- One of two gripper jaws on a robot car. It is turned by its partner, not by a motor.
- Datum: pivot axis, with z = 0 on the washer below it, 33.5 mm above the floor. y points along the shut jaw, x toward the partner.
- Pivot: fixed post, 5.8 mm diameter, with a collar above at z = 11.7.
- Partner: axis at x = 28; toothed sector of module 2 on a 28 mm pitch circle, z = 0.2 to 3.2. The jaws turn equally and oppositely, through 45 degrees.
- Foam pad: 16 x 24 x 3 mm, its gripping face at x = 14 when shut, centred at y = 47, from 8 to 32 mm above the floor.
- Keep at least 6 mm above the floor, sag included.
- Worst load: 1.9 N on the pad, 6.4 N on the teeth.
- 5,000 a year.

Teeth, finger, pad support and bearing come out of one ABS moulding, which leaves nothing to assemble but the pad.

The finger is a 3 mm plate that bows outward to leave room for the load. Five teeth are enough for 45 degrees, which is under two tooth pitches. At 6.4 N they are lightly stressed.

The pad hangs below the finger, so a paddle 2 mm thick, 17 mm wide and 26 mm deep carries it. Bending at its root is 1.9 N x 13.5 mm on 11 mm³, or 2.3 MPa.

Sag decides the hub. The bore tapers from 6.0 to 6.2 mm for the core pin, which leaves 0.1 and 0.2 mm of play a side. Over an 11.3 mm hub that is 1.5 degrees, or about 1.5 mm at the paddle's far end. The paddle's foot, 7.5 mm up with the hub on its washer, stays 6 mm clear. A hub only as thick as the finger would let it sag by about 4 mm, well past the 6 mm limit.

The model, in CadQuery:

```python
"""Idler jaw. Its long hub keeps the finger level within 1.5 degrees."""

from math import acos, cos, pi, radians, sin, tan
import cadquery as cq

TYRE_R = 32.5
DRAFT = 0.7
BOX_H = 22.4
PRESSURE = 20
SHEET = 3
UNDER = TYRE_R + BOX_H / 2
DECK = UNDER + SHEET
JAW_MODULE = 2
JAW_TEETH = 14
JAW_L = 57
JAW_T = 3
JAW_Z = DECK - 13
JAW_X = JAW_MODULE * JAW_TEETH / 2
PADDLE, PADDLE_Y, JAW_PAD = (2, 17, 26), 47, (16, 24, 3)  # the pads grip from 8 to 32 above the floor
POST_D = 10
POST_COLLAR = 1.5
POST_PLAY = 0.4
JAW_BORE = 6


def polar(r, angle):
    return r * cos(angle), r * sin(angle)


def half_tooth(r, teeth, module, backlash):
    """Half the angle that an involute tooth takes up at radius r."""
    pitch_r, alpha = module * teeth / 2, radians(PRESSURE)
    here = acos(min(1, pitch_r * cos(alpha) / r))
    thickness = module * pi / 2 - backlash
    return thickness / (2 * pitch_r) + (tan(alpha) - alpha) - (tan(here) - here)


def jaw():
    """A finger along +y, with a paddle that hangs from its tip and a toothed sector. Both face the other jaw, on the +x side."""
    root, face = JAW_MODULE * (JAW_TEETH / 2 - 1.25), JAW_X - JAW_PAD[2]
    finger = [(-9, 5), (-13, 24), (-7, 40), (5, JAW_L), (face, JAW_L), (face, PADDLE_Y - PADDLE[1] / 2 - 1), (2, 33), (-3, 24), (4, 9)]
    body = (
        cq.Workplane("XY")
        .polyline(finger)
        .close()
        .extrude(JAW_T)
        .edges("|Z")
        .filter(lambda e: 20 < e.Center().y < 42 and e.Center().x < face - 1)
        .fillet(8)
        .edges("|Z")
        .edges(">Y")
        .fillet(1)
        .union(cq.Workplane("XY").circle(root).extrude(JAW_T))
    )

    tip = JAW_X + JAW_MODULE
    start = max(root, JAW_X * cos(radians(PRESSURE)))
    low, mid, high = [(r, half_tooth(r, JAW_TEETH, JAW_MODULE, 0.2)) for r in (start, (start + tip) / 2, tip)]
    inner = root - JAW_MODULE / 2
    tooth = (
        cq.Workplane("XY")
        .moveTo(*polar(inner, -low[1]))
        .lineTo(*polar(start, -low[1]))
        .threePointArc(polar(mid[0], -mid[1]), polar(tip, -high[1]))
        .threePointArc((tip, 0), polar(tip, high[1]))
        .threePointArc(polar(*mid), polar(*low))
        .lineTo(*polar(inner, low[1]))
        .close()
        .extrude(JAW_T)
    )
    for i in range(-3, 2):
        body = body.union(tooth.rotate((0, 0, 0), (0, 0, 1), 360 * (i + 0.5) / JAW_TEETH))

    paddle = (
        cq.Workplane("XY")
        .center(face - PADDLE[0] / 2, PADDLE_Y)
        .rect(*PADDLE[:2])
        .extrude(-PADDLE[2], taper=DRAFT)
    )
    return body.union(paddle)


POST_L = DECK - JAW_Z + POST_PLAY / 2
JAW_HUB_L = POST_L - POST_COLLAR - POST_PLAY

hub = cq.Workplane("XY", origin=(0, 0, JAW_T)).circle(POST_D / 2).extrude(JAW_HUB_L - JAW_T, taper=DRAFT)
bore = cq.Solid.makeCone(JAW_BORE / 2 + JAW_HUB_L * tan(radians(0.5)), JAW_BORE / 2, JAW_HUB_L)

result = jaw().union(hub).cut(cq.Workplane(obj=bore))
```
